This is the front part of a six-pole plug with spring clamps for control wires. Datum: middle of the front face; x towards the wires. The ways are 7 mm apart.

Each way holds:
- a wire at x 4.8, up to 1.5 mm², its ferrule collar up to 4 mm across;
- a push-button at x 0, 3.5 x 4.5 mm, with 5.5 mm wide shoulders that stop 3 mm deep;
- a leaf spring from x -6.7 to 5.9, 3.3 to 16 mm deep, 5.5 mm wide, narrowing to 3.5 mm beyond x 0.7;
- a contact blade at x 5.9 to 6.7, 3.6 mm wide, from 7.9 mm deep.

A plate closes the back 16 mm deep. Its baffles, 1 mm thick and 3 mm high, stand midway between ways from x 3 outwards. Two plugs share an opening of 16.3 x 90.7 mm. On the wire side it has notches out to x 12.3, 2.8 mm long at its two ends and 5 mm long in the middle; the plate's latches stand in them from x 10.6 outwards. A screwdriver must be able to lift the plug at both ends on the wire side.

All the loose parts go in from the back, so the body is a block, 16 x 44.8 x 16 mm, hollowed from behind. I mould it in unfilled flame-retardant PA6, which is tough enough for walls of 1 mm between the chambers. The core forms the hollows and the cavity the front openings, without slides.

Each chamber is 6 mm wide for the spring and narrows to a 3.9 mm pocket for its tip, the blade and the wire. The front wall is 3 mm thick; it stops the button's shoulders and guides the button in an opening of 3.7 x 4.7 mm. A round recess beside it steers the screwdriver.

The wire entry is 6.8 mm deep, to swallow the ferrule's collar. A 45° funnel then leads the ferrule to just beside the blade.

Slots 1.3 mm wide take the baffles. At both ends a notch leaves a 2.5 mm lip under the face for the screwdriver.

CAD program (CadQuery, mm):

```python
"""Plug body."""

from math import radians, tan
import cadquery as cq

DRAFT = 0.5
PLAY = 0.2
SLOPE = tan(radians(DRAFT))
WAY_PITCH = 7
WAYS = [WAY_PITCH * (2.5 - i) for i in range(6)]
PLUG_SIDES = (-8, 8)
PLUG_L = 44.8
LATCH_X = 12.2
PUSHER_W, PUSHER_L, WIRE_ENTRY = 3.5, 4.5, (2.7, 6.9)
PLUG_FACE = 3
PLUG_DEPTH = 16
CHAMBER_X = (-6.8, 2)
CHAMBER_W = 6
ENTRY_DEPTH, THROAT, POCKET_W = 6.8, 7.8, 3.9  # for DIN 46228-4 ferrules to 1.5 mm2, 8 or 10 long
BLADE_X = 5.9
BLADE_T = 0.8
PRY_LIP = 2.5
PRY_X = 6.8
PRY_W = 1.8
BAFFLE_X, BAFFLE_SLOT, BAFFLE_DEPTH = 3, 1.3, 6


def span(size, middle=0):
    return middle - size / 2, middle + size / 2


def grown(limits, by):
    return limits[0] - by, limits[1] + by


def pad(x, y, z, draft=DRAFT):
    """A rectangle drawn at z[0] and extruded to z[1], narrowing by the draft."""
    return (
        cq.Workplane("XY", origin=(sum(x) / 2, sum(y) / 2, z[0]))
        .workplane(invert=z[1] < z[0])
        .rect(x[1] - x[0], y[1] - y[0])
        .extrude(abs(z[1] - z[0]), taper=draft)
    )


def block(x, y, z):
    return pad(x, y, z, 0)


back = -PLUG_DEPTH
body = pad(PLUG_SIDES, span(PLUG_L), (back, 0))
body = body.cut(block(WIRE_ENTRY, span(5 * WAY_PITCH + PUSHER_L), (0, -1.5)))

for y in WAYS:
    # The spring's chamber narrows to the wire's pocket, and the pusher slides on the step between them
    body = body.cut(pad(CHAMBER_X, span(CHAMBER_W, y), (back, -PLUG_FACE)))
    body = body.cut(pad((0, BLADE_X + BLADE_T + PLAY / 2), span(POCKET_W, y), (back, -THROAT)))
    for z, draft in (((0, -ENTRY_DEPTH), DRAFT), ((-ENTRY_DEPTH, -THROAT), 45)):  # wire entry and its funnel
        body = body.cut(pad(grown(WIRE_ENTRY, z[0] * SLOPE), grown(span(PUSHER_L, y), z[0] * SLOPE), z, draft))
    body = body.cut(block(span(PUSHER_W + PLAY), span(PUSHER_L + PLAY, y), (0, -PLUG_FACE)))
    # guide for the screwdriver
    body = body.cut(cq.Workplane("XY", origin=(-PUSHER_W / 2, y, 0)).circle(4 / 2).extrude(-2))
    body = body.cut(block(span(1.6, PLUG_SIDES[0]), span(PUSHER_L, y), (0, -2.2)))

for i in range(5):  # slots for the baffles
    y = WAY_PITCH * (i - 2)
    body = body.cut(pad((BAFFLE_X - PLAY, LATCH_X), span(BAFFLE_SLOT, y), (back, back + BAFFLE_DEPTH)))

for y in span(PLUG_L):  # a screwdriver in the opening's notch lifts the plug by the lips that these cuts leave
    body = body.cut(pad((PRY_X, LATCH_X), span(2 * PRY_W, y), (back, -PRY_LIP)))

result = body
```
